- Carries every other piece of a server power supply that slides into a steel bay; 50,000 a year.
- Datum: case's outer front lower left corner; x across, y inward, z up. Case 86.4 x 190.5 x 38.5 mm, and 2 mm higher over the fan; a separate cover closes top, left and rear. Its M3 screws: from above at (x, y) 49.3, 4.9; from the left at (y, z) 26, 20 and 184, 5.5; from the right at 184.9, 16.7, and at 23, 32.7 through this part into the cover's own nut.
- Circuit board: underside z 8, M3 at (x, y) 9.5, 28.5; 78, 14; 78, 85.5; 16.5, 106; 11, 182; 78, 177. It enters from the rear.
- In front (x, z): 38 mm fan, centre 23, 20.2, holes 30 apart, blowing out; terminal block 23.8 x 14.6 at 61, 15.7, screws at 45.4, 10.9 and 69.8, 27.2; 3 mm lamp, in a holder for a 5 mm hole, at 69, 34.2; M4 earth at 78.5, 33.6.
- Latch leaf inside right wall, z 18.8, 16 wide: 2.5 mm rivets at (y, z) 47.6, 21 and 62.9, 18; two teeth 14 apart, y 6.8 to 14.8; moves 3.8 inward at the front.
- Handle: M3 at x 50.2, z 27, and sideways at y -4.9, z 29.6; pull 150 N.

One folded sheet can carry all this: floor, right wall and front panel, with only a 9.5 mm flange on the left, so that the inside stays open to hands and tools. I choose pre-galvanised steel, 1.0 mm, from a progressive die; 50,000 a year pays for the die, and the zinc saves plating.

Threads in 1.0 mm sheet are short, so collars bring them to 2.1 mm. Two rivets tie the panel to the right wall. In the model the panel's tabs stand 0.02 mm off the wall, so holes cut only 1.0 mm deep from the wall's inner face would leave a skin of 0.02 mm; both go right through, 2.1 mm wide.

The fan lies right behind the panel's left part and leaves no room there for a handle screw. A post therefore rises from the left flange, and from it a strap 6.4 mm wide passes out through a notch in the panel. It carries its share of the pull straight into the side.

The latch's window in the panel ends 3.8 mm inside the leaf, and its edge is the leaf's stop. At the rear, a sill 6.5 mm high closes most of the gap under the board, and the board still slides in over it.

The model, in CadQuery:

```python
"""Base."""

from math import cos, radians, tan
import cadquery as cq

WIDTH, LENGTH, HEIGHT = 86.4, 190.5, 38.5
SHEET, BEND, RELIEF, SEAM = 1.0, 0.8, 1.1, 0.3
CORNER = SHEET + BEND
NICK = CORNER + SHEET / 2  # relief where two bends meet
WALL, ROOF = WIDTH - SHEET, HEIGHT - SHEET  # inner faces
KEY_Y, KEY_Z = (83.8, 89), 27.9
JOGGLE_Y, JOGGLE_ANGLE = 178.7, 30
FLAP_Z = (11.3, 28)
TOP_TAB_X, SIDE_TAB_Y, TAB_LENGTH, TAB_RELIEF = (45.3, 55.9), (18.5, 27.5), 9, 1.4
LIP_Z, LIP_START = 33, SIDE_TAB_Y[1] + TAB_RELIEF
FLANGE_HEIGHT, POST_Y = 9.5, (6, 31)  # left flange of the base, and its post for the handle's ear
SILL_HEIGHT = 6.5  # closes the rear under the board
EAR_X, EAR_WIDTH = 2.4, 6.4
PAD_WIDTH = 36.2
PAD_RISE = 2
COLLAR, SINK_D, SINK_HOLE = 1.1, 5.5, 4.2
TOP_SCREW, SIDE_SCREW, REAR_SCREW = (49.3, 4.9), (23, 32.7), (184.9, 16.7)
LEFT_SCREWS = [(26, 20), (184, 5.5)]
PANEL_RIVETS, PANEL_RIVET = [(5.8, 31), (3.9, 6.4)], (2, 2.8)  # places; shank and head
LATCH_RIVETS, LATCH_RIVET = [(47.6, 21), (62.9, 18)], (2.5, 3.8)
RIVET_PLAY = 0.1
FAN_X, FAN_Z, FAN_HOLES = 23, 20.2, 30
GRILLE, GRILLE_CORNER, SPOKE, HUB = 34.4, 9.3, 1.7, 19.6
HUB_TOP, HUB_RISE = 15, 1.5  # the hub alone is raised and the spokes stay flat
LAMP, LAMP_HOLE, EARTH = (69, 34.2), 5, (78.5, 33.6)
HANDLE_SCREW = (50.2, 27)
EAR_SCREW = (-4.9, 29.6)
LATCH_Z = 18.8
SLOT_Y, SLOT_PITCH, SLOT_HEIGHT = (6, 16.2), 13.1, 2.7
WINDOW_X, WINDOW_HEIGHT = 80.6, 17.6
BLOCK_X, BLOCK_Z, BLOCK_WIDTH, BLOCK_HEIGHT = 61, 15.7, 23.8, 14.6
BLOCK_EARS = [(-15.6, -4.8), (8.8, 11.5)]
MIDDLE_SCREWS = [(78, 85.5), (16.5, 106)]
REAR_SCREWS = [(11, 182), (78, 177)]  # the circuit board's own holes fit closely here and locate its rear edge
BOARD_SCREWS = [(9.5, 28.5), (78, 14)] + REAR_SCREWS + MIDDLE_SCREWS
STANDOFF = 5.4
PX, NX, PY, NY, NZ = (1, 0, 0), (-1, 0, 0), (0, 1, 0), (0, -1, 0), (0, 0, -1)
FAN_SCREWS = [(FAN_X + i * FAN_HOLES / 2, FAN_Z + j * FAN_HOLES / 2) for i in (-1, 1) for j in (-1, 1)]
BLOCK_SCREWS = [(BLOCK_X + u, BLOCK_Z + v) for u, v in BLOCK_EARS]
BASE_COLLARS = [
    ((*TOP_SCREW, ROOF - SHEET), NZ),
    ((WALL - SHEET, *REAR_SCREW), NX),
    ((EAR_X + SHEET, *EAR_SCREW), PX),
    ((HANDLE_SCREW[0], SHEET, HANDLE_SCREW[1]), PY),
    *[((2 * SHEET, y, z), PX) for y, z in LEFT_SCREWS],
]
BASE_SINKS = [
    ((WIDTH, *SIDE_SCREW), PX, SINK_D, SINK_HOLE),
    *[((x, 0, z), NY, SINK_D, SINK_HOLE) for x, z in BLOCK_SCREWS],
    *[((WIDTH, y, z), PX, LATCH_RIVET[1], LATCH_RIVET[0] + RIVET_PLAY) for y, z in LATCH_RIVETS],
    *[((WIDTH, y, z), PX, PANEL_RIVET[1], PANEL_RIVET[0] + RIVET_PLAY) for y, z in PANEL_RIVETS],
]


def span(middle, size):
    return middle - size / 2, middle + size / 2


def block(x, y, z):
    """A box between limits."""
    return (
        cq.Workplane("XY")
        .box(x[1] - x[0], y[1] - y[0], z[1] - z[0], centered=False)
        .translate((x[0], y[0], z[0]))
    )


def across(axis, at):
    """The sketch plane square to an axis: its coordinates are the other two, in the order x, y, z."""
    if axis == "x":
        return cq.Workplane("YZ", origin=(at, 0, 0))
    if axis == "y":
        return cq.Workplane("XZ", origin=(0, at, 0))
    return cq.Workplane("XY", origin=(0, 0, at))


def push(section, axis, limits):
    length = limits[1] - limits[0]
    return section.extrude(-length if axis == "y" else length)  # XZ faces -y


def prism(axis, limits, outline):
    return push(across(axis, limits[0]).polyline(outline).close(), axis, limits)


def fold(axis, limits, path, t=SHEET, r=BEND):
    """Sheet whose middle follows the path, bent about the axis."""
    points = [cq.Vector(*p) for p in path]
    runs = [(b - a).normalized() for a, b in zip(points, points[1:])]
    square = cq.Vector(0, 0, 1).cross
    middle = r + t / 2
    sides = []
    for s in (t / 2, -t / 2):
        side = [points[0] + square(runs[0]) * s]
        for p, u, v in zip(points[1:], runs, runs[1:]):
            half = u.getAngle(v) / 2
            inward = (v - u).normalized()
            centre = p + inward * (middle / cos(half))
            start = p - u * (middle * tan(half)) + square(u) * s
            end = p + v * (middle * tan(half)) + square(v) * s
            side += [start, centre - inward * (start - centre).Length, end]
        side.append(points[-1] + square(runs[-1]) * s)
        sides.append(side)

    # out along one side of the sheet and back along the other
    out, back = sides[0], sides[1][::-1]
    section = across(axis, limits[0]).moveTo(out[0].x, out[0].y)
    for side, following in ((out, back[0]), (back, out[0])):
        for i in range(1, len(side) - 1, 3):
            start, mid, end = side[i:i + 3]
            section = section.lineTo(start.x, start.y).threePointArc((mid.x, mid.y), (end.x, end.y))
        section = section.lineTo(side[-1].x, side[-1].y).lineTo(following.x, following.y)
    return push(section.wire(), axis, limits)


def hole(at, way, d, depth=SHEET):
    return cq.Workplane(obj=cq.Solid.makeCylinder(d / 2, depth, cq.Vector(at), cq.Vector(way) * -1))


def countersink(at, way, d=SINK_D, bore=SINK_HOLE, depth=SHEET):
    cone = cq.Solid.makeCone(d / 2, bore / 2, (d - bore) / 2, cq.Vector(at), cq.Vector(way) * -1)
    return hole(at, way, bore, depth).union(cone)


def collar(body, at, way, d=3):
    at, way = cq.Vector(at), cq.Vector(way)
    return (
        body
        .union(cq.Solid.makeCylinder((d + SHEET) / 2, COLLAR, at, way))
        .cut(cq.Solid.makeCylinder(d / 2, 2 * COLLAR, at - way * COLLAR, way))
    )


m = SHEET / 2
step = JOGGLE_Y + (BEND + m) * tan(radians(JOGGLE_ANGLE / 2))
low, high = span(LATCH_Z, WINDOW_HEIGHT)
ear, pad = span(EAR_SCREW[1], EAR_WIDTH), span(FAN_X, PAD_WIDTH)

# floor, left flange, right wall and rear sill
base = fold("y", (NICK, LENGTH - NICK), [(SHEET + m, FLANGE_HEIGHT), (SHEET + m, m), (WALL + m, m), (WALL + m, LIP_Z - SEAM)])
for x, high_end in ((SHEET, FLANGE_HEIGHT), (WALL, FLAP_Z[0])):
    base = base.union(block((x, x + SHEET), (LENGTH - NICK, LENGTH), (NICK, high_end)))
base = base.union(fold("x", (SHEET + NICK, WALL - NICK), [(LENGTH - NICK, m), (LENGTH - m, m), (LENGTH - m, SILL_HEIGHT)]))
base = base.union(prism("x", (WALL, WIDTH), [(0, NICK), (LIP_START - 0.6, NICK), (LIP_START - 0.6, ROOF), (0, ROOF)]))
base = base.cut(block((WALL, WIDTH), (KEY_Y[0] - RELIEF, KEY_Y[1] + 0.3), (KEY_Z - 0.3, HEIGHT)))
for z in span(LATCH_Z, SLOT_PITCH):
    base = base.cut(block((WALL, WIDTH), SLOT_Y, span(z, SLOT_HEIGHT)))

# rear tab, joggled to lie behind the cover's flap
base = base.cut(block((WALL, WIDTH), (JOGGLE_Y - m, LENGTH), (FLAP_Z[0] - RELIEF, HEIGHT)))
base = base.union(fold("z", FLAP_Z, [
    (WALL + m, JOGGLE_Y - m), (WALL + m, step),
    (WALL - m, step + SHEET / tan(radians(JOGGLE_ANGLE))), (WALL - m, LENGTH - 2)]))

# front panel
base = base.union(fold("x", (SHEET + NICK, WALL - NICK), [(NICK, m), (m, m), (m, NICK)]))
base = base.union(prism("y", (0, SHEET), [
    (SHEET + SEAM, NICK), (WALL - NICK, NICK), (WALL - NICK, HEIGHT), (pad[1] + PAD_RISE, HEIGHT), (pad[1], HEIGHT + PAD_RISE),
    (pad[0], HEIGHT + PAD_RISE), (pad[0] - PAD_RISE, HEIGHT), (CORNER + SEAM, HEIGHT), (CORNER + SEAM, ear[1]), (SHEET + SEAM, ear[1])]))
base = base.cut(block((WINDOW_X, WALL), (0, SHEET), (low, high)))
for z, (y, _) in zip([(high, ROOF - SEAM), (CORNER + RELIEF, low)], PANEL_RIVETS):
    base = base.union(fold("z", z, [(WALL - NICK, m), (WALL - m - 0.02, m), (WALL - m - 0.02, y + 3)]))
base = base.cut(block((TOP_TAB_X[0] - RELIEF, TOP_TAB_X[1] + RELIEF), (0, SHEET), (ROOF - NICK, HEIGHT)))
base = base.union(fold("x", TOP_TAB_X, [(m, ROOF - NICK), (m, ROOF - m), (TAB_LENGTH, ROOF - m)]))

# the handle's ear: a strap from the flange's post, joggled out through a notch in the panel
base = base.cut(block((0, EAR_X + SHEET + RELIEF), (0, SHEET), (ear[0] - RELIEF, ear[1] + RELIEF)))
base = base.union(block((SHEET, 2 * SHEET), POST_Y, (FLANGE_HEIGHT, ear[1])))
base = base.union(fold("z", ear, [
    (SHEET + m, POST_Y[0]), (SHEET + m, (EAR_X - SHEET) / tan(radians(JOGGLE_ANGLE))),
    (EAR_X + m, 0), (EAR_X + m, EAR_SCREW[0] - EAR_WIDTH / 2)]))

# fan grille
fan = cq.Workplane("XZ", origin=(FAN_X, 0, FAN_Z))
grille = (
    fan.rect(GRILLE, GRILLE).extrude(-SHEET)
    .edges("|Y").chamfer(GRILLE_CORNER)
    .cut(cq.Workplane("XZ", origin=(FAN_X, 0, FAN_Z)).circle(HUB / 2).extrude(-SHEET))
)
for angle in (0, 45, 90, 135):
    spoke = (
        cq.Workplane("XZ", origin=(FAN_X, 0, FAN_Z))
        .transformed(rotate=(0, 0, angle))
        .rect(2 * GRILLE, SPOKE)
        .extrude(-SHEET)
    )
    grille = grille.cut(spoke)
base = base.cut(grille.edges("|Y").fillet(m))
hub, hollow = [
    cq.Solid.makeCone(HUB_TOP / 2 + HUB_RISE, HUB_TOP / 2, HUB_RISE, cq.Vector(FAN_X, y, FAN_Z), cq.Vector(NY))
    for y in (0, SHEET)
]
base = base.union(hub).cut(hollow)

# openings and threads
base = base.cut(block(span(BLOCK_X, BLOCK_WIDTH + 0.5), (0, SHEET), span(BLOCK_Z, BLOCK_HEIGHT + 0.5)))
base = base.cut(hole((LAMP[0], 0, LAMP[1]), NY, LAMP_HOLE))
for x, z in FAN_SCREWS + [EARTH]:
    base = base.cut(hole((x, 0, z), NY, 4.3))
for x, y in BOARD_SCREWS:
    base = base.cut(hole((x, y, 0), NZ, STANDOFF))
for y, z in PANEL_RIVETS:
    base = base.cut(hole((WALL, y, z), PX, PANEL_RIVET[0] + RIVET_PLAY, 2 * SHEET))  # right through the tabs, which stand 0.02 off the wall
for sink in BASE_SINKS:
    base = base.cut(countersink(*sink))
for thread in BASE_COLLARS:
    base = collar(base, *thread)

result = base
```
